The tower of a mower's charging station has a status lamp inside, and we need the window that covers it. Heights are from the station's underside. The tower's wall has an opening 60 mm wide and 50 mm high, centred at 152 mm. Round it lies a recess about 120 mm wide, from 110 to 200 mm high, whose floor is 5 mm below the outer skin and follows it. That skin leans about 15 degrees and is slightly crowned; its surface data come with this brief. The lamp must show from across a garden, but the circuit board behind it shouldn't. Expect sun, rain, and knocks in the parcel. We build 8,000 stations a year.

The window has to pass light, keep out rain and survive a knock, so I mould it in polycarbonate, tinted dark grey so that the board disappears while the lamp is off. The grade must be UV-stabilised, as plain polycarbonate yellows and turns brittle in the sun. It is 2.9 mm thick and follows the tower's surface on both faces. The outer face lies 2 mm below the skin, which shelters its edges but not its middle. The skin is crowned by about 3 mm across the recess, so the middle of the window stands about 1 mm proud of a straight edge laid level from rim to rim. A flat object strikes the window first there, and the polycarbonate has to take the knock.

The back stops 0.1 mm above the recess floor, which leaves room for glue. The outline overlaps the opening by 9 mm below and more on the other sides, a continuous land for the joint, and no screw pierces the window. It is narrower at the foot, with 20 mm corners there. The edges have 0.6 degrees of draft toward the front, so the mould can part on the back edge and needs no slide.

The model, in build123d:

```python
"""Station lens."""

import functools
import math
from build123d import *

DRAFT = 1
TOWER_LINES = (1, 2.5, 4, 1)
TOWER = (  # stations from the foot up the back and over the top
    (1, ((0, -646, -10), (70, -641, -10), (126, -626, -10), (134, -460, -10))),
    (2, ((0, -637, 20), (68, -632, 20), (111, -619, 20), (116, -460, 20))),
    (6, ((0, -632, 80), (64, -627, 80), (106, -614, 80), (110, -460, 80))),
    (5, ((0, -622, 100), (62, -618, 100), (101, -610, 100), (105, -460, 100))),
    (7, ((0, -596, 200), (60, -593, 199), (89, -590, 186), (94, -460, 172))),
    (1.5, ((0, -506, 250), (56, -505, 248), (78, -500, 233), (84, -460, 208))),
    (1, ((0, -460, 256), (57, -460, 254), (77, -460, 241), (81, -460, 222))),
)
HEAD_Y = -470
LENS_HALF = ((58, 110, 28), (64, 203, 8))
CUT = Mode.SUBTRACT
KEEP = Mode.INTERSECT
FRONT = Plane.XZ


def mirrored(half):
    """The corners of a half outline, and those across x = 0."""
    return [*half, *((-x, *rest) for x, *rest in reversed(half))]


def legs(points, k):
    """The directions into and out of the corner k."""
    return (points[k] - points[k - 1]).normalized(), (points[(k + 1) % len(points)] - points[k]).normalized()


def grown(corners, grow):
    """The corners moved outward by grow, as (u, v, radius)."""
    points = [Vector(*c[:2]) for c in corners]
    sense = math.copysign(1, sum(p.cross(q).Z for p, q in zip(points, points[1:] + points[:1])))
    moved = []
    for k, corner in enumerate(corners):
        into, out = legs(points, k)
        tip = points[k] + (into + out).cross(Vector(0, 0, sense)) * (grow / (1 + into.dot(out)))
        rounded = len(corner) > 2 and corner[2]
        moved.append((tip.X, tip.Y, max(corner[2] + grow * math.copysign(1, sense * into.cross(out).Z), 0.3) if rounded else 0))
    return moved


def outline(corners, plane=Plane.XY, grow=0):
    """A sketch through the corners, rounded by their radii and moved outward by grow."""
    corners = grown(corners, grow)
    points = [Vector(u, v) for u, v, _ in corners]
    bends = []
    for k, (tip, (_, _, radius)) in enumerate(zip(points, corners)):
        into, out = legs(points, k)
        half = math.radians(into.get_angle(out)) / 2
        bends.append((tip - into * radius * math.tan(half), tip + (out - into).normalized() * radius * (1 / math.cos(half) - 1), tip + out * radius * math.tan(half)) if radius else (tip,))
    edges = []
    for bend, following in zip(bends, bends[1:] + bends[:1]):
        if len(bend) > 1:
            edges.append(Edge.make_three_point_arc(*bend))
        edges.append(Edge.make_line(bend[-1], following[0]))
    return plane * Face(Wire(edges))


def drafted(corners, start, end, grow=0, draft=DRAFT, plane=Plane.XY, mode=Mode.ADD):
    """The outline, extruded from start to end; it narrows on the way by the draft angle."""
    sketch = outline(corners, plane.offset(start), grow)
    if not draft:
        return extrude(sketch, end - start, dir=plane.z_dir, mode=mode)
    return loft([sketch, outline(corners, plane.offset(end), grow - abs(end - start) * math.tan(math.radians(draft)))], ruled=True, mode=mode)


def net_of(stations, inset):
    """Both sides of a skin's net, moved inward by inset."""
    net = [[Vector(p) for p in mirrored(half[1:])[len(half) - 1:] + list(half)] for _, half in stations]
    normals = [[(b[j + 1] - a[j]).cross(b[j] - a[j + 1]).normalized() for j in range(len(a) - 1)] for a, b in zip(net, net[1:])]
    for i, row in enumerate(net):
        for j, point in enumerate(row):
            near = [n for strip in normals[max(i - 1, 0):i + 1] for n in strip[max(j - 1, 0):j + 1]]
            total = sum(near, Vector())
            row[j] = point - total * (inset * len(near) / total.dot(total))
    return net


def conics(points, crispness):
    """A conic round each inner point, from the middle of one leg to the middle of the next: (poles, weights)."""
    joints = [points[0], *((a + b) / 2 for a, b in zip(points[1:-2], points[2:-1])), points[-1]]
    return [([joints[k], points[k + 1], joints[k + 1]], [1, crispness[k + 1], 1]) for k in range(len(points) - 2)]


def surface(net, stations, lines):
    """The conic patches over a net, and their four borders: first station, last station, one side, the other."""
    along, across = [c for c, _ in stations], lines[:0:-1] + lines
    patches = []
    for strip in zip(*(conics(row, across) for row in net)):
        for trio in zip(*(conics([poles[k] for poles, _ in strip], along) for k in range(3))):
            patches.append(Face.make_bezier_surface([poles for poles, _ in trio], [[u * v for v in trio[0][1]] for u in strip[0][1]]))
    borders = [conics(net[k], across) for k in (0, -1)] + [conics([row[k] for row in net], along) for k in (0, -1)]
    return patches, [[Edge.make_bezier(*poles, weights=weights) for poles, weights in border] for border in borders]


@functools.cache
def tower_skin(inset=0):
    """The station tower's outer body, or what lies inset under it."""
    net = net_of(TOWER, inset)
    for point in net[0]:
        point.Z = -10 - inset
    for point in net[-1] + [row[k] for row in net for k in (0, -1)]:
        point.Y = HEAD_Y + 10 + inset
    patches, (foot, head, right, left) = surface(net, TOWER, TOWER_LINES)
    sill = [Edge.make_line(net[0][0], net[0][-1])]
    return Solid(Shell(patches + [Face(Wire(foot + sill)), Face(Wire(head + right + left + sill))]))


def lens_outside():
    with BuildPart() as outside:
        add(tower_skin(2))
        drafted(mirrored(LENS_HALF), 580, 630, -8, 0.6, FRONT, KEEP)
    return outside.part


with BuildPart() as lens:
    add(lens_outside())
    add(tower_skin(4.9), mode=CUT)

result = lens.part
```
